A folding drone's wing turns on pins like this one, clamped in a hinge block and turning in plastic ribs of the body. Distances run outward along the pin from the block's inner face, in mm.

- Block: 0 to 20, bore 3, of glass-filled nylon (PA6-GF30). On each end face two grooves, 2 and 3 mm wide, cross at the bore.
- Inner rib: −2.1 to −0.3. Outer rib: 32.75 to 35.5, for a 3 mm journal. The inner rib can take a larger one, up to 6.
- Ribs: ABS; keep bearing pressure under 25 MPa.
- A cam slides on the pin from 20.4 to 24.1, bore 3.15.
- Its spring pushes outward with 36 to 44 N and must be held at 31.7. That force has to return to the block through the pin, not through the ribs.
- Worst load: 260 N across the pin at 10.
- Nothing may stand beyond 37.
- Dry outdoor use; 80,000 a year.

The inner rib is nearest the load and takes 175 of the 260 N. On a 3 mm shank that would be 175 / (3 x 1.8) = 32 MPa, too much for the plastic. So the pin has a head, 5 mm across and 2 mm long, that serves as the inner journal. With its chamfers off, it bears at 175 / (5 x 1.5) = 23 MPa.

The head also rests on the block's face. The grooves leave it four corners there, 0.93 mm² in all: 44 / 0.93 = 47 MPa, about half of what the glass-filled nylon stands when moist. A groove 2.3 mm in diameter near the other end takes a standard E-clip, which holds the spring at 31.7. Clip, pin and head close the spring's force on the block.

The outer rib's 85 N bends the shank where it leaves the block: 85 x 12.75 / 2.65 = 410 MPa. That calls for hardened steel.

At this quantity, heading from 23MnB4 wire is the cheap way to form head and shank. The groove is then turned, and the pin hardened and zinc plated. It is 36 mm long under the head, with a chamfered tip.

CAD program (build123d, mm):

```python
"""Hinge pin."""

from build123d import *

PIN_D, PIN_L, PIN_HEAD = 3, 36, (5, 2)  # its head bears on the block, and is the inner journal
E_CLIP, E_CLIP_PLAY, E_CLIP_AT = (2.3, 0.6), 0.05, 31.7  # groove and thickness of DIN 6799 2.3, and its place from under the head


def turned(profile):
    """A body of revolution about z from its (r, z) profile."""
    with BuildPart() as body:
        with BuildSketch(Plane.XZ):
            Polygon(*profile, align=None)
        revolve(axis=Axis.Z)
    return body.part


def pin_profile():
    """The hinge pin as it is headed; z = 0 is under its head, at the block's inner face, and the shank runs outward toward -z."""
    shank, (head, height) = PIN_D / 2, (PIN_HEAD[0] / 2, PIN_HEAD[1])
    return [(0, -PIN_L), (shank - 0.25, -PIN_L), (shank, 0.25 - PIN_L), (shank, 0), (head - 0.2, 0), (head, 0.2), (head, height - 0.2), (head - 0.2, height), (0, height)]


groove, width = E_CLIP[0], E_CLIP[1] + E_CLIP_PLAY
with BuildPart() as pin:
    add(turned(pin_profile()))
    with BuildSketch(Plane.XY.offset(-E_CLIP_AT - E_CLIP[1])):
        Circle(PIN_D)
        Circle(groove / 2, mode=Mode.SUBTRACT)
    extrude(amount=width, mode=Mode.SUBTRACT)

result = pin.part
```
